- A slide stainer needs an arm that carries one rack of slides over a ring of vessels. Datum: turret axis and the turntable's top, with the lift at its lowest.
- Inner end: the carriage's upright face at x 64, up to 41 mm high, with M4 threads at heights 7.5 and 36.5 mm.
- Outer end: a hook bracket lies against the arm's side, 4 mm from the centre plane, with 4.5 mm holes at x 197 and 269, height 22 mm.
- The arm is pushed in through a cover slot 10 mm wide.
- It must pass over parked racks, which reach 8 mm high from x 159 outwards.
- Load: 3.9 N at x 233. If it runs into something, the turning drive pushes its tip sideways with 5.6 N.
- The falling parts may press on a hand with 15 N; all but the arm weigh 7.3 N.
- Solvent vapour and drips, wiped with alcohol.
- Yearly need: 150.

A flat arm can go in through the 10 mm slot and be cut from plate in one outline. I mill it from 8 mm aluminium 6061 and anodise it black. It weighs about 75 g, so the falling parts stay near 8 N.

- **Bar:** 15 mm high, centred on the bracket's holes at 22 mm. Its underside is at 14.5 mm and clears parked racks by 6.5 mm.
- **Strength:** where the bar meets the root, the rack gives 3.9 x 157 / 300 = 2 MPa. The sideways push gives 5.6 x 201 / 160 = 7 MPa.
- **Sag:** 3.9 x 157³ / (3 x 69,000 x 2,250) = 0.03 mm under the rack.
- **Root:** 12 mm deep and 38 mm high, so that one screw sits above the bar and one below, 29 mm apart. The 3.5 mm inside radii end where the 7 mm screw heads begin.
- **Outer end:** two M4 threads through the 8 mm take the bracket's screws, so no nuts are needed. The bar ends 8 mm beyond the last one.

The part in build123d (millimetres):

```python
"""Arm."""

from build123d import *

CUT = Mode.SUBTRACT
CLEAR = {2.5: 2.7, 3: 3.4, 4: 4.5, 5: 5.5, 6: 6.6}  # clearance holes
SLOT_R = 233
STROKE = 118
ROD_L = 159
CARRIAGE_X = (26, 64)
CARRIAGE_H = ROD_L - STROKE
ARM_T, ARM_H, ARM_Z, ARM_END, ARM_ROOT = 8, 15, 22, 277, 12  # heights from the turntable
ARM_SCREWS, HOOK_SCREWS = (7.5, 36.5), (SLOT_R - 36, SLOT_R + 36)


def holes(points, d):
    """Round holes in the sketch that is being drawn."""
    with Locations(*points):
        Circle(d / 2, mode=CUT)


def rounded(*corners):
    """An outline from corners (x, y) or (x, y, radius)."""
    with BuildSketch() as s:
        Polygon(*[c[:2] for c in corners], align=None)
        for x, y, r in (c for c in corners if len(c) > 2):
            fillet(s.vertices().sort_by_distance((x, y, 0))[0], r)
    return s.sketch


x0, x1, low, high = CARRIAGE_X[1], CARRIAGE_X[1] + ARM_ROOT, ARM_Z - ARM_H / 2, ARM_Z + ARM_H / 2
with BuildPart() as p:
    with BuildSketch(Plane.XZ):
        add(rounded((x0, 3), (x1, 3), (x1, low, 3.5), (ARM_END, low, 3), (ARM_END, high, 3), (x1, high, 3.5), (x1, CARRIAGE_H), (x0, CARRIAGE_H)))
        holes([(x, ARM_Z) for x in HOOK_SCREWS], 4)
    extrude(amount=ARM_T / 2, both=True)
    with Locations(*[Pos(x1, 0, z) * Rot(0, 90, 0) for z in ARM_SCREWS]):
        Hole(CLEAR[4] / 2, ARM_ROOT)

result = p.part
```
